Design the closing disc of a DN150 water valve. It turns 90 degrees about a vertical axis; sizes are from the centre of the pipe.
- Seat: a rubber bore of radius 75, 16 mm wide, with 7 mm of rubber behind it. The edge should press 0.3 to 1 mm into it.
- Above and below, the rubber has flats at 73 mm, 36 mm wide, which must be sealed at every angle.
- Two shafts drive and carry it. Their ends are 21 mm in diameter with flats 16.95 by 17.95 mm, the longer size square to the disc's face, and reach in to 52 mm from the centre.
- Shut, it holds 16 bar from either side: 28 kN in all. Driving torque up to 135 Nm.
- Open, it should block as little of the flow as possible.
- It stays under water for years.
- 4,000 a year.

Wet for years and rubbing on rubber, the disc needs a smooth metal that doesn't rust, so I take 316. Investment casting gives the curved faces and the rounded edge directly. Outside, only the crest and hub ends are cut to size, and then polished.

The section is a lens, 24 mm thick in the middle and 5 mm at the edge. Half the load, 14.1 kN, acts on a 31 mm arm across the middle, which gives about 60 MPa. It is somewhat more where the hubs run out, against a yield of about 200.

The radius is 75.8 mm, a squeeze of 0.8 mm. The hubs are 33 mm across and end at 74 mm, 1 mm into the flats.

Each socket is 17.05 by 18.05 mm, so a shaft fits only in line with the disc. It is drilled first, 7 mm deeper than the socket, to give the broach's chips somewhere to go.

The model, in CadQuery:

```python
"""Disc."""

from math import radians, sqrt, tan
import cadquery as cq

SQUARE = 17
SEAT_R = 75
FLAT_Z = 73
SQUEEZE = 0.8
HUB_SQUEEZE = 1
DISC_R, HUB_END = SEAT_R + SQUEEZE, FLAT_Z + HUB_SQUEEZE
DISC_T, EDGE_T, HUB_R, HUB_NOSE, BLEND_R = 24, 5, 16.5, 57, 20  # the lens's thickness
EDGE_R, WAX_STOCK = 2.4, 0.5  # edge and hubs are cast round, and only their crest is cut to size
SOCKET_END = 51
PLAY = 0.05
SOCKET = SQUARE + PLAY
SOCKET_R = 1.5
DRIVE_W, CHIP_ROOM = SQUARE + 1, 7  # the socket is oblong, so that a shaft fits only in line with the disc


def turned(*points):
    """The solid of an (r, z) outline about z."""
    return cq.Workplane("XZ").polyline(points).close().revolve(360, (0, 0, 0), (0, 1, 0))


def capsule(r, length):
    c = r * sqrt(0.5)
    return (
        cq.Workplane("XZ")
        .moveTo(0, -r)
        .threePointArc((c, -c), (r, 0))
        .lineTo(r, length)
        .threePointArc((c, length + c), (0, length + r))
        .close()
        .revolve(360, (0, 0, 0), (0, 1, 0))
    )


def drilled(d, depth):
    """A blind hole from z = 0 down, with the point of a 140 degree drill."""
    return turned((0, 0), (0, -depth - d / 2 * tan(radians(20))), (d / 2, -depth), (d / 2, 0))


def disc_casting():
    """A lens with a blended hub at each pole, cut from a ball and rounded all along its edge."""
    out, ball = DISC_R + 35, DISC_R + WAX_STOCK
    lens = (
        cq.Workplane("XY")
        .moveTo(0, DISC_T / 2)
        .spline(
            [(38, DISC_T / 2 - 2.3), (DISC_R, EDGE_T / 2), (out, EDGE_T / 2 - 1)],
            tangents=[(1, 0), (1, 0)],
            includeCurrent=True,
        )
        .lineTo(out, -HUB_R - 1)
        .lineTo(0, -HUB_R - 1)
        .close()
        .revolve(360, (0, 0, 0), (0, 1, 0))
    )
    hub = capsule(HUB_R, 30).rotate((0, 0, 0), (0, 0, 1), -90).translate((0, 0, HUB_NOSE))
    return (
        lens.union(hub)
        .edges()
        .filter(lambda e: e.geomType() == "BSPLINE" and e.Center().z > 1)
        .fillet(BLEND_R)
        .intersect(cq.Workplane(cq.Plane((0, 0, 0), (0, 0, -1), (0, -1, 0))).sphere(ball))
        .edges()
        .filter(lambda e: e.positionAt(0.5).Length > ball - 0.01 and min(e.startPoint().y, e.endPoint().y) > 0)
        .fillet(EDGE_R)
        .intersect(cq.Workplane("XY").box(2 * out, 2 * HUB_R, out, centered=(True, False, False)))
        .mirror("XY", union=True)
        .mirror("XZ", union=True)
    )


socket = (
    cq.Workplane("XY", origin=(0, 0, SOCKET_END))
    .rect(SOCKET, DRIVE_W + PLAY)
    .extrude(HUB_END - SOCKET_END)
    .edges("|Z")
    .fillet(SOCKET_R)
    .union(drilled(DRIVE_W, HUB_END - SOCKET_END + CHIP_ROOM).translate((0, 0, HUB_END)))
)
disc = (
    disc_casting()
    .intersect(cq.Workplane("XZ").circle(DISC_R).extrude(2 * HUB_R, both=True))
    .intersect(cq.Workplane("XY").box(4 * DISC_R, 4 * HUB_R, 2 * HUB_END))
    .cut(socket)
    .cut(socket.rotate((0, 0, 0), (1, 0, 0), 180))
)

result = disc
```
